We need an open case, five a year, for the battery and power board of a worn device. It hangs at the lower back, outside a metal plate. A separate lid closes it.

Datum: centre of the face against the plate; x across, y up, z outward.
- **Plate:** M4 screws come through it at x = ±95, y = ±46.
- **Battery:** 112 × 68 × 20 mm, 300 g. The lid presses it down.
- **Board:** 84 × 70 × 1.6 mm, M3 holes 76 × 62 apart, pins below, plugs up to 23 mm high above.
- **Lid:** M3 screws at x = ±109, y = ±58.
- **Snap-in sockets**, whose ears catch 2.4 mm behind the flange: two power (15.4 × 7.6) and two data (16 × 9) from below, one stop (16 × 6) from above.
- **Also on top:** a rocker switch, cut-out 12.8 × 19.1, and an 8 mm charging jack.

Leads are plugged in with the case shut.

Battery and board lie side by side, which keeps the pack flat on the back. With their bosses this takes 230 × 128 mm outside. The depth follows from the board: 7 mm of boss, 1.6 of board and 23 of plug make 31.6, and 42 mm leaves 10 mm for the cables to bend.

The walls are 2.4 mm, because the sockets' ears catch there. The floor is 1.8 mm. A fence 8 mm high stands 0.6 mm clear of the battery all round and stops it sliding, while the lid holds it down.

All screws go into heat-set inserts: M4 from outside in 9 mm bosses for the plate, M3 in the board's bosses, and M3 in four full-height posts for the lid.

Five a year suits printing in PETG. The case stands on its floor, so bosses and fence need no support. Only the openings in the upper and lower walls do. Each socket opening has 0.3 mm of play.

The part in build123d (millimetres):

```python
"""Pack case."""

from build123d import *

RIGHT, LEFT = -1, 1  # the sign of -x on that side of the wearer, whose right is at +x
SIDES = {RIGHT: "right", LEFT: "left"}
INSERT_L = {3: 5, 4: 5, 5: 8}  # heat-set inserts, in holes of d + 1
PRINT_PLAY = 0.3
POWER_CABLE = 5
DATA_CABLE = 5
STOP_LEAD = 4
PACK_W, PACK_H, PACK_D, PACK_WALL, PACK_FLOOR = 230, 128, 42, 2.4, 1.8
PACK_SCREWS = [(x, y) for x in (-95, 95) for y in (-46, 46)]
LID_SCREWS = [(x, y) for x in (-109, 109) for y in (-58, 58)]
BATTERY = (112, 68, 20)
BATTERY_X = 48
POWER_AT = (-62, -3)
POWER_Z = 7
POWER_HOLES = [(x, y) for x in (-38, 38) for y in (-31, 31)]
PANEL_Z, STOP_X, SWITCH_X, JACK_X = 26, -82, -50, -24
PANEL_PLUGS = {"Power": (11.4, 7.6, POWER_CABLE), "Data": (12, 9, DATA_CABLE), "Stop": (12, 6, STOP_LEAD)}
ARM_SOCKET_X = {"Data": 16, "Power": 44}
ON = (Align.CENTER, Align.CENTER, Align.MIN)
UNDER = (Align.CENTER, Align.CENTER, Align.MAX)


def at_height(points, z, down=False):
    """Places on a face at z that looks outward (+z), or toward the plate if down."""
    return [Pos(x, y, z) * Rot(180 * down, 0, 0) for x, y in points]


def on_flank(points, y, way):
    """Places (x, z) on a face at y that looks along +y (way 1) or -y (way -1)."""
    return [Pos(x, y, z) * Rot(-90 * way, 0, 0) for x, z in points]


def insert_hole(d, more=2):
    return Solid.make_cylinder((d + 1) / 2, INSERT_L[d] + more, Plane((0, 0, -INSERT_L[d] - more)))


def pack_wall(x, way, z):
    """A place on the outside of the pack's top (way 1) or bottom wall."""
    return on_flank([(x, z)], way * PACK_H / 2, way)[0]


def panel_spots(kind):
    """For the right arm first, then the left."""
    return [pack_wall(STOP_X, 1, PANEL_Z) * Rot(0, 0, 180)] if kind == "Stop" else [pack_wall(-s * ARM_SOCKET_X[kind], -1, PANEL_Z) for s in SIDES]


def power_board_holes():
    return [(POWER_AT[0] + x, POWER_AT[1] + y) for x, y in POWER_HOLES]


with BuildPart() as case:
    with BuildSketch():
        RectangleRounded(PACK_W, PACK_H, 8)
    extrude(amount=PACK_D)
    with BuildSketch(Plane.XY.offset(PACK_FLOOR)):
        RectangleRounded(PACK_W - 2 * PACK_WALL, PACK_H - 2 * PACK_WALL, 8 - PACK_WALL)
    extrude(amount=PACK_D, mode=Mode.SUBTRACT)
    for points, d, height in ((LID_SCREWS, 9.6, PACK_D), (PACK_SCREWS, 11, 9), (power_board_holes(), 8.4, POWER_Z)):
        with Locations(*points):
            Cylinder(d / 2, height, align=ON)
    with BuildSketch(Plane.XY.offset(PACK_FLOOR)):  # a fence round the battery
        with Locations((BATTERY_X, 0)):
            Rectangle(BATTERY[0] + 4.8, BATTERY[1] + 4.8)
            Rectangle(BATTERY[0] + 1.2, BATTERY[1] + 1.2, mode=Mode.SUBTRACT)
    extrude(amount=8)
    with Locations(*at_height(LID_SCREWS, PACK_D)):
        add(insert_hole(3), mode=Mode.SUBTRACT)
    with Locations(*at_height(power_board_holes(), POWER_Z)):
        add(insert_hole(3, 0.8), mode=Mode.SUBTRACT)
    with Locations(*at_height(PACK_SCREWS, 0, down=True)):
        add(insert_hole(4), mode=Mode.SUBTRACT)
    for kind, (width, height, _) in PANEL_PLUGS.items():
        with Locations(*panel_spots(kind)):
            Box(width + 4 + PRINT_PLAY, height + PRINT_PLAY, PACK_WALL, align=UNDER, mode=Mode.SUBTRACT)
    with Locations(pack_wall(JACK_X, 1, PANEL_Z)):
        Cylinder(4.2, PACK_WALL, align=UNDER, mode=Mode.SUBTRACT)
    with Locations(pack_wall(SWITCH_X, 1, PANEL_Z)):  # cut-out of a 19 x 13 rocker switch
        Box(12.8, 19.1, PACK_WALL, align=UNDER, mode=Mode.SUBTRACT)

result = case.part
```
